Close the end of an aluminium fence that points at a saw blade.

The fence is an extrusion 76 mm wide and 70 mm high. In its middle is a chamber of 60.6 x 30.6 mm with 2 mm corners, open for at least 100 mm; expect a few tenths of variation between batches. The fence ends 20 mm from the blade's plane, and the teeth reach 1.75 mm out from it.

The closure covers the sharp end of the profile, including the slots above and below the chamber. It must stay on when boards brush past, go on by hand or with a mallet, and never stand out beyond the fence's faces, since boards lie against them. If it should ever meet the blade, the carbide teeth must survive. 300 a year, indoors.

Carbide that may touch the part calls for a soft material, so it is moulded in ABS: a head with a hollow plug behind it. Its walls draft by at least 1° and it has no undercuts, so a plain two-plate tool makes it, which matters at 300 a year.

The head is 75 x 69 mm, 0.5 mm inside the fence's faces all round. It is 5 mm thick but cored from behind to a 2.5 mm face, which avoids the deep sink marks of a solid head. The plug's wall is 1.9 mm where it meets that face, about three quarters of its thickness and more than the usual 60%, so a faint outline of the plug may still show; it does not affect the fit. The head ends 15 mm from the blade's plane, 13 mm from the teeth.

The plug reaches 15 mm into the chamber, with walls of 1.3 to 1.9 mm. At its root it is 0.4 mm smaller than the chamber, so it enters any batch. Six tapered ribs stand up to about 0.25 mm beyond the chamber's walls and crush as the plug goes home. They take up the variation and hold the nose without screws or glue.

The model, in CadQuery:

```python
"""Fence nose."""

import cadquery as cq


def grid(us, vs):
    return [(u, v) for u in us for v in vs]


def both(half, middle=0):
    return middle - half, middle + half


FENCE_W = 76
FENCE_H = 70


def rounded(w, h, r):
    return cq.Sketch().rect(w, h).vertices().fillet(r)


def fence_cap(w, h):
    """A cored head on a hollow plug, for a chamber w by h. Its ribs crush to take up the extrusion's tolerance."""
    head = cq.Workplane("XY").placeSketch(rounded(FENCE_W - 1, FENCE_H - 1, 4)).extrude(5, taper=1)
    core = (
        cq.Workplane("XY")
        .placeSketch(rounded(FENCE_W - 1 - 2 * 2.2, FENCE_H - 1 - 2 * 2.2, 4 - 2.2))
        .extrude(2.5, taper=1)
    )
    plug = (
        cq.Workplane("XY", origin=(0, 0, 2.5))
        .placeSketch(rounded(w - 0.4, h - 0.4, 2.5))
        .extrude(-17.5, taper=1)
    )
    hollow = (
        cq.Workplane("XY", origin=(0, 0, -15))
        .placeSketch(rounded(w - 3.6, h - 3.6, 1.6))
        .extrude(17.5, taper=1)
    )
    ribs = (
        cq.Workplane("XY", origin=(0, 0, -12))
        .pushPoints(grid(both(w / 4), both(h / 2 - 0.6)) + grid(both(w / 2 - 0.6), [0]))
        .eachpoint(cq.Solid.makeCone(0.6, 0.9, 15), useLocalCoordinates=True)
    )
    return (
        head.cut(core)
        .union(plug)
        .cut(hollow)
        .edges(cq.selectors.BoxSelector((-FENCE_W, -FENCE_H, 2.4), (FENCE_W, FENCE_H, 2.6), boundingbox=True))
        .fillet(0.7)
        .union(ribs)
    )


result = fence_cap(60.6, 30.6)
```
